- Holds a sleeve with one 12 mm and one 4 mm cable, where they turn down from the top of a robot's column towards its shoulder motor.
- Datum: the column's slewing axis, on a flat machined pad; z up.
- The pad has two M6 threads at x −82 and −66, y −36. They can be reached only from straight above.
- The sleeve passes x −113, y −36, z 142, sloping down towards −y.
- A round cable housing stands on the axis: 112 across for its lowest 6 mm, 80 above that, and 175 high with its gland.
- Expect a careless pull of 50 N on the cables, in any direction.
- Workshop air with some spray; 300 a year.

A strip that stands beside the sleeve, with a foot on the pad, is enough. It is laser-cut from 4 mm S235 and bent twice, which needs no tooling of its own.

The strip is 30 wide and 240 high, and the sleeve is tied to its outer face well below the top. The worst pull bends it across its thickness: 50 N × 142 mm / (30 × 4² / 6) = 89 MPa, well under the 235 MPa at which this steel yields.

A pull along the strip is another matter: on plain edges only friction would hold the tie, which could slide up or down. So each long edge has a notch 6 high and 2 deep, centred 142 above the pad, for a tie up to 4.8 wide. The pull hardly bends the strip at that height, so the notches don't weaken it.

The foot runs in towards the cable housing and stops about 5 short of its flange. The top is bent the same way and covers the foot's screws, so it has two 11 mm holes directly above them. Screws and driver pass through these.

Bends have a 4 mm inner radius. The blank is tumbled before powder coating, so that no sharp edge rubs the sleeve.

The model, in build123d:

```python
"""Cable bracket. x and y count from the slewing axis; the pad lies at z = 530."""

from collections import namedtuple
from math import asin, atan2, cos, dist, pi, radians, sin, tan
from build123d import *

STOCK = 4  # on cast faces that are machined
LEAD_IN = 0.8  # chamfer at the mouth of a seat
PITCH = {3: 0.5, 4: 0.7, 5: 0.8, 6: 1, 8: 1.25, 10: 1.5, 12: 1.75, 16: 2, 20: 2.5, 24: 3}  # ISO 261
CLEAR = {3: 3.4, 4: 4.5, 5: 5.5, 6: 6.6, 8: 9, 10: 11, 12: 13.5, 16: 17.5, 20: 22, 24: 25}  # ISO 273
SOCKET_HEAD = {3: (5.5, 2.5), 4: (7, 3), 5: (8.5, 4), 6: (10, 5), 8: (13, 6), 10: (16, 8), 12: (18, 10), 16: (24, 14)}  # ISO 4762: head, key
CENTRE = (0, 0)
DOWN = (Align.CENTER, Align.CENTER, Align.MAX)
WAYS = {"+X": (1, 0, 0), "-X": (-1, 0, 0), "+Y": (0, 1, 0), "-Y": (0, -1, 0), "+Z": (0, 0, 1), "-Z": (0, 0, -1)}
Holes = namedtuple("Holes", "name way level spots d depth thread sink reamed through point", defaults=(0, None, False, False, 140))
Land = namedtuple("Land", "name way level at d cored spigot above", defaults=(0, 0, 2 * STOCK))
Pocket = namedtuple("Pocket", "name way level belt above", defaults=(2 * STOCK,))
Groove = namedtuple("Groove", "name way level at d width")  # in a bore, from its level outward


def face_at(way, level, at=CENTRE):
    origin = {"X": (level, *at), "Y": (at[0], level, at[1]), "Z": (*at, level)}[way[1]]
    return Plane(origin, x_dir=(0, 1, 0) if way[1] == "X" else (1, 0, 0), z_dir=WAYS[way])


def on(way, level, at=CENTRE, turn=0):
    return face_at(way, level, at).location * Rot(0, 0, turn)


def seen(way, belt):
    """The belt in the coordinates of a face that looks that way."""
    return [(u, -v, r) for u, v, r in belt[::-1]] if way in ("+Y", "-Z", "-X") else list(belt)


def rounded(*corners):
    """The belt of a polygon whose corners are (u, v) or (u, v, radius)."""
    belt = []
    for k, (u, v, *radius) in enumerate(corners):
        a, b = ((Vector(*corners[(k + step) % len(corners)][:2]) - Vector(u, v)).normalized() for step in (-1, 1))
        r, sine = sum(radius), b.cross(a).Z
        centre = Vector(u, v) + (a + b) * (r / abs(sine) if r else 0)
        belt.append((centre.X, centre.Y, r if sine > 0 else -r))
    return belt


def disc(d, at=CENTRE):
    return [(*at, d / 2)]


def wraps(belt):
    """For each circle of a belt: where the belt meets it, the middle of the wrap, and where it leaves."""
    heads = [atan2(b[1] - a[1], b[0] - a[0]) - asin((b[2] - a[2]) / dist(a[:2], b[:2])) for a, b in zip(belt, belt[1:] + belt[:1])]
    out = []
    for k, (u, v, r) in enumerate(belt):
        turn = (heads[k] - heads[k - 1]) % (2 * pi) - (2 * pi if r < 0 else 0)
        out.append([(u + r * sin(heads[k - 1] + part * turn), v - r * cos(heads[k - 1] + part * turn)) for part in (0, 0.5, 1)])
    return out


def outline(belt, plane=Plane.XY):
    with BuildSketch(plane) as sketch:
        if len(belt) == 1:
            with Locations(belt[0][:2]):
                Circle(belt[0][2])
        else:
            points = wraps(belt)
            with BuildLine():
                for k, wrap in enumerate(points):
                    Line(points[k - 1][2], wrap[0])
                    if belt[k][2]:
                        ThreePointArc(*wrap)
            make_face()
    return sketch.sketch


def block(way, level, belt, height, mode=Mode.ADD):
    """A straight extrusion."""
    extrude(outline(seen(way, belt), face_at(way, level)), height, dir=WAYS[way], mode=mode)


def spin(axis, corners, at=CENTRE, mode=Mode.ADD):
    """A revolve of corners (radius, level) or (radius, level, fillet)."""
    plane = face_at("+" + axis, 0, at)
    section = outline(rounded(*corners), Plane(plane.origin, x_dir=plane.x_dir, z_dir=-plane.y_dir))
    revolve(section, Axis(plane.origin, plane.z_dir), mode=mode)


def bolted(name, way, level, spots, d, depth, sink=0):
    return Holes(name, way, level, spots, CLEAR[d], depth, sink=(SOCKET_HEAD[d][0] + 1, sink) if sink else None, through=True)


def hole_cutter(holes):
    r = (holes.d - (PITCH[holes.d] if holes.thread else 0.2 * holes.reamed)) / 2
    depth = holes.depth + (holes.reamed and not holes.through)
    mouth, length = (holes.d, holes.thread) if holes.thread else holes.sink or (holes.d, holes.depth)
    with BuildPart() as cutter:
        Cylinder(mouth / 2, length, align=DOWN)
        spin("Z", [(0, -depth - (0 if holes.through else r / tan(radians(holes.point / 2)))), (r, -depth), (r, 0), (0, 0)])
    return cutter.part


def cutters(cut):
    """What a machined feature takes away."""
    if isinstance(cut, Holes):
        drill = hole_cutter(cut)
        return [on(cut.way, cut.level, at) * drill for at in cut.spots]
    with BuildPart() as cutter:
        if isinstance(cut, Pocket):
            block(cut.way, cut.level, cut.belt, cut.above)
        elif isinstance(cut, Groove):
            block(cut.way, cut.level, disc(cut.d, cut.at), cut.width)
        else:
            r, out = cut.d / 2, sum(WAYS[cut.way])
            if isinstance(cut, Land):
                corners = [(cut.spigot / 2, 0), (r, 0), (r, cut.above), (cut.spigot / 2, cut.above)]
            else:
                corners = [(0, -cut.depth), (r, -cut.depth), *([(r, -LEAD_IN), (r + LEAD_IN, 0)] if cut.fit else [(r, 0)]), (0, 0)]
            spin(cut.way[1], [(q, cut.level + out * h) for q, h in corners], cut.at)
    return [cutter.part]


def machine(*cuts):
    """Takes the machined features off the part in hand: faces and seats first, then the holes."""
    for drilled in (False, True):
        if tools := [tool for cut in cuts if isinstance(cut, Holes) == drilled for tool in cutters(cut)]:
            add(tools, mode=Mode.SUBTRACT)


MOTOR_1_Z = 530
BRACKET_T, BRACKET_X, BRACKET_Y, BRACKET_HALF, BRACKET_TOP, BRACKET_LEGS = 4, -104, -36, 15, 770, (47, 56)
BRACKET_SCREWS, BRACKET_ACCESS = [(BRACKET_X + x, BRACKET_Y) for x in (22, 38)], 11  # screws and driver pass the top leg
TIE_Z, NOTCH_H, NOTCH_DEPTH = MOTOR_1_Z + 142, 6, 2  # a notch in each long edge keeps the sleeve's tie at its height
TIE_NOTCHES = [rounded(*[(y + u * NOTCH_DEPTH, TIE_Z + v * NOTCH_H / 2) for u, v in ((-1, -1), (1, -1), (1, 1), (-1, 1))])
               for y in (BRACKET_Y - BRACKET_HALF, BRACKET_Y + BRACKET_HALF)]


def folded(points, t):
    """The section of a sheet, bent square with an inner radius of t; the metal lies left of the line through the points."""
    ways = [(Vector(b) - Vector(a)).normalized() for a, b in zip(points, points[1:])]
    right, left = [], []
    for point, before, after in zip(points, [None, *ways], [*ways, None]):
        shift = sum((Vector(-w.Y, w.X) for w in (before, after) if w is not None), Vector()) * t
        turn = 0 if before is None or after is None else round(before.cross(after).Z)
        right.append((*point, t * abs(turn) * (3 + turn) / 2))
        left.append((point[0] + shift.X, point[1] + shift.Y, t * abs(turn) * (3 - turn) / 2))
    return rounded(*right, *left[::-1])


foot, top = (BRACKET_X + leg for leg in BRACKET_LEGS)
with BuildPart() as bracket:
    block("+Y", BRACKET_Y - BRACKET_HALF, folded([(top, BRACKET_TOP), (BRACKET_X, BRACKET_TOP), (BRACKET_X, MOTOR_1_Z), (foot, MOTOR_1_Z)], BRACKET_T), 2 * BRACKET_HALF)
    machine(bolted("foot screws", "+Z", MOTOR_1_Z + BRACKET_T, BRACKET_SCREWS, 6, BRACKET_T),
            Holes("driver's way", "+Z", BRACKET_TOP, BRACKET_SCREWS, BRACKET_ACCESS, BRACKET_T, through=True),
            *[Pocket("tie notch", "+X", BRACKET_X, notch) for notch in TIE_NOTCHES])

result = bracket.part
```
